To open a cabinet door, the user unlocks this lever, lifts it 30° out of its housing and turns it 90° against about 1 Nm; 800 are needed a year. It tilts on a 3 mm cross pin through the spindle's tongue, which is 10 mm wide and 7 mm thick and reaches 3.5 mm ahead of the pin, where its upper and lower edges are rounded to 3 mm. Measured from that pin, the housing's recess is 21 mm wide and runs 134 mm down, with its floor 9.3 mm behind, a rest for the folded lever 70 mm down and 5 mm behind, and a hood 11.7 mm above; a lock cylinder of 15 mm diameter sits 102 mm down, with its collar on a face 6 mm ahead of the pin.

The lever needs a smooth outside and a hollow back with seats for lock and spindle, which suits a zinc die casting. All its hollows open to the rear, so the die needs no slides; lock seat and pin hole are reamed afterwards.

It is 20 mm wide, which leaves 0.5 mm at each side of the recess, and 11 mm thick, from the lock's collar to the rest. It reaches 131 mm below the pin. A hand 120 mm down turns the lifted lever with 1,000 / (120 × cos 30°) = 10 N. Above the pin it reaches 10 mm, and this end comes down to the recess floor at about 30° of lift.

Two cheeks about 4.6 mm thick hold the pin beside the tongue. The slot between them reaches 7.25 mm above the pin, because the tilted tongue needs 3.5 / cos 30° + 5 × tan 30° = 6.9 mm.

Elsewhere the sides are 2.2 mm thick and the face 2 mm. A 19 mm boss surrounds the lock.

The model, in CadQuery:

```python
"""Handle lever. The origin is on the spindle's axis, 12 mm behind the pin; y runs to the rear and z up."""

import cadquery as cq

DRAFT = 1
CORE_DRAFT = 2.5
CAST_R = 0.4
CAST_WALL = 2.2
LEVER_W, LEVER_L, LEVER_Y = 20, 141, (-18, -7)
PIVOT_Y = -12
PIVOT_D = 3
TONGUE_W = 10
TONGUE_T = 7
LOCK_Z = -102
LOCK_D = 15


def lever_casting():
    (face, under), floor = LEVER_Y, LEVER_Y[0] + 2
    hollow_w = LEVER_W - 2 * CAST_WALL
    top, bottom = -TONGUE_T / 2, LEVER_W - LEVER_L
    # they leave a boss for the lock, and two cheeks for the spindle's tongue
    hollows = (
        cq.Sketch()
        .push([(0, (top + bottom) / 2)])
        .rect(hollow_w, top - bottom)
        .reset()
        .push([(0, bottom)])
        .circle(hollow_w / 2)
        .reset()
        .rect(TONGUE_W + 0.9, 2 * TONGUE_T + 0.5)
        .push([(0, LOCK_Z)])
        .circle(LOCK_D / 2 + 2, mode="s")
        .reset()
        .clean()
        .vertices("not <Y")
        .fillet(1)
        .reset()
    )
    core = (
        cq.Workplane("XZ", origin=(0, under, 0))
        .placeSketch(hollows)
        .extrude(under - floor, taper=CORE_DRAFT)
    )
    return (
        cq.Workplane("XZ", origin=(0, under, (LEVER_W - LEVER_L) / 2))
        .slot2D(LEVER_L, LEVER_W, 90)
        .extrude(under - face, taper=DRAFT)
        .faces("<Y")
        .edges()
        .fillet(2)
        .cut(core)
        # the inside corners where walls rise from the floors
        .faces("|Y")
        .faces(">Y[1]")
        .edges()
        .fillet(CAST_R)
    )


lock_hole = cq.Workplane("XZ", origin=(0, 0, LOCK_Z)).circle(LOCK_D / 2).extrude(LEVER_W)
pivot_hole = (
    cq.Workplane("YZ", origin=(0, PIVOT_Y, 0))
    .circle((PIVOT_D - 0.02) / 2)
    .extrude(LEVER_W, both=True)
)

result = lever_casting().cut(lock_hole).cut(pivot_hole)
```
